Seven control surfaces on a drone are each moved by a servo through a short link. One pattern must fit all seven.

- Servo end: a nylon arm 1.6 thick, with a 1.6 hole. The link must turn in it and not fall out.
- Surface end: a clamp 6 across with a 1.6 cross hole and a set screw. The hole's axis lies 4 to one side of the arm's mid-plane.
- Distance from arm hole to clamp axis: 77 to 80.5, depending on the place.
- Neutral is set at the clamp.
- Force: up to 24 N, push and pull.
- Outdoors, on damp grass.
- 350 a year.

Pushing is the hard case. A 1.5 wire, 80 long, buckles at π² x 190,000 x 0.249/80² = 73 N, three times the 24 N. A 1 mm wire would buckle at about 14 N. Stainless spring steel keeps its shape and stands damp without a coating.

A Z-bend holds the wire in the arm with no extra part. The wire runs 4 to one side, in line with the clamp, steps 8 across through the arm and ends in a 6 mm tail. Bends of 3 radius leave 2 straight in the middle of the step, just over the arm's 1.6.

The other end stays straight and runs 5 past the nominal 80. That covers all seven distances and the setting of neutral, so one bending set-up makes every link.

CAD program (FreeCAD, mm):

```python
"""Pushrod."""

import math

import FreeCAD as App
import Part
from FreeCAD import Vector

LINK_L = 80
WIRE_D = 1.5
WIRE_R = 3
Z_STEP = 4
Z_TAIL = 6
WIRE_SPARE = 5

# The wire's centre line, with its two bends
BEND = WIRE_R * math.sqrt(0.5)
start = Vector(-WIRE_SPARE, 0, Z_STEP)
top_in = Vector(LINK_L - WIRE_R, 0, Z_STEP)
top_mid = Vector(LINK_L - WIRE_R + BEND, 0, Z_STEP - WIRE_R + BEND)
top_out = Vector(LINK_L, 0, Z_STEP - WIRE_R)
low_in = Vector(LINK_L, 0, -Z_STEP + WIRE_R)
low_mid = Vector(LINK_L + WIRE_R - BEND, 0, -Z_STEP + WIRE_R - BEND)
low_out = Vector(LINK_L + WIRE_R, 0, -Z_STEP)
end = Vector(LINK_L + Z_TAIL, 0, -Z_STEP)

PUSHROD = Part.Wire([
    Part.LineSegment(start, top_in).toShape(),
    Part.Arc(top_in, top_mid, top_out).toShape(),
    Part.LineSegment(top_out, low_in).toShape(),
    Part.Arc(low_in, low_mid, low_out).toShape(),
    Part.LineSegment(low_out, end).toShape(),
])

section = Part.Wire([Part.Circle(start, Vector(1, 0, 0), WIRE_D / 2).toShape()])
wire = PUSHROD.makePipeShell([section], True, False)

result = wire
Part.show(result)
```
